We want to be able to reach into an oil tank to wash it out and change its strainer. The tank's back wall is 3 mm mild steel and has an opening 112 mm wide and 128 mm high, with 6 mm corners. A flat steel cover, 3 mm thick, closes it on a rubber gasket that is 1.7 mm thick when squeezed. The cover is held by M6 x 12 screws.

Your part gives those screws their thread, and gives the gasket a flat seat outside the wall. From the opening's middle there is 100 mm of room towards the hose connections and 105 mm down to the floor.

The tank is vented, so pressure is only the oil's own head. It must not weep, however, not even along a thread. One a year.

A 3 mm wall can't hold an M6 thread, so I weld a frame of 10 mm S235 round the opening. It is laser-cut, 160 by 176 mm outside and 20 mm wide.

Its own opening is 120 by 136 mm, 4 mm larger than the wall's on every side. That ledge takes a weld along the inner edge as well as the outer one, so oil can't creep behind the frame.

Eight M6 holes go right through, which is easy to tap. The wall behind closes them, so no thread leads into the oil. Cover and gasket use 4.7 mm of the 12 mm screw, so 7.3 mm is in the frame and its tip stays 2.7 mm off the wall. The holes are 70 to 78 mm apart, and 10 mm of stiff steel keeps the gasket's seat flat between them.

CAD program (FreeCAD, mm):

```python
"""Header ring. Welded on the back wall along both its edges."""

import FreeCAD as App
import Part
from FreeCAD import Vector

SIDES = (-1, 1)
TANK_RING_W = 20
HATCH = (160, 176)
TANK_RINGS = {"Header": (*HATCH, 10)}  # the tapped rings under lid and hatch


def block(x0, x1, y0, y1, z0, z1, r):
    """A block between two corners; r rounds its upright edges."""
    box = Part.makeBox(x1 - x0, y1 - y0, z1 - z0, Vector(x0, y0, z0))
    upright = [e for e in box.Edges if e.BoundBox.ZLength > (z1 - z0) / 2]
    return box.makeFillet(r, upright)


def ring_screws(name):
    x, y = ((side - TANK_RING_W) / 2 for side in TANK_RINGS[name][:2])
    along = 2
    return [(x * (2 * k / along - 1), s * y) for k in range(along + 1) for s in SIDES] + [(s * x, 0) for s in SIDES]


name = "Header"
t = TANK_RINGS[name][2]
hole = 6

x, y = (side / 2 for side in TANK_RINGS[name][:2])
cover = block(-x, x, -y, y, 0, t, 6)
opening = block(TANK_RING_W - x, x - TANK_RING_W, TANK_RING_W - y, y - TANK_RING_W, 0, t, 10)
screws = [Part.makeCylinder(hole / 2, t, Vector(px, py, 0)) for px, py in ring_screws(name)]

result = cover.cut([opening] + screws)
Part.show(result)
```
